In the welded steel frame of a robot's cabinet, this piece bridges two upright posts and carries one side of an aluminium shelf. Along it, measured from the robot's centre, the inner post's outer face is at x = 80 mm and that post runs on upward. The outer post is 40 mm square, centred on x = 400, and ends 8 mm under the shelf. M6 screws go up into the shelf's threads at x = 130 and 345, on the posts' centre line. Its share of the shelf, two bins and their carriers is about 250 N. 320 are needed a year.

The piece has to weld to steel posts and take 250 N over the 300 mm between them. I use a flat bar cut from 8 mm S235 plate, which exactly fills the height between outer post and shelf.

It is 56 mm wide. That leaves an 8 mm ledge on each side of the 40 mm post, where a fillet weld can run underneath. One end butts against the inner post at x = 80. The other lies on the outer post and runs 15 mm past it, to x = 435, for the weld there.

As a simple beam it sees 250 × 300/8 = 9,400 N mm. On a section modulus of 56 × 8²/6 = 597 mm³ that is 16 MPa, with a sag under 0.2 mm. Two 6.6 mm holes pass the shelf's screws.

CAD program (CadQuery, mm):

```python
"""Shelf strip."""

import cadquery as cq

PLATE = 8  # all steel plate
TUBE = 40
POST_X = 400
TOWER_POST_X = 60
STRIP_HOLES = (130, 345)
CLEAR = {2: 2.4, 3: 3.4, 4: 4.5, 5: 5.5, 6: 6.6, 8: 9, 10: 11}

x_start = TOWER_POST_X + TUBE / 2
x_end = POST_X + 35

strip = (
    cq.Workplane("XY")
    .box(x_end - x_start, 2 * 28, PLATE, centered=(False, True, False))
    .translate((x_start, 0, 0))
    .faces(">Z")
    .workplane(origin=(0, 0, PLATE))
    .pushPoints([(x, 0) for x in STRIP_HOLES])
    .hole(CLEAR[6])
)

result = strip
```
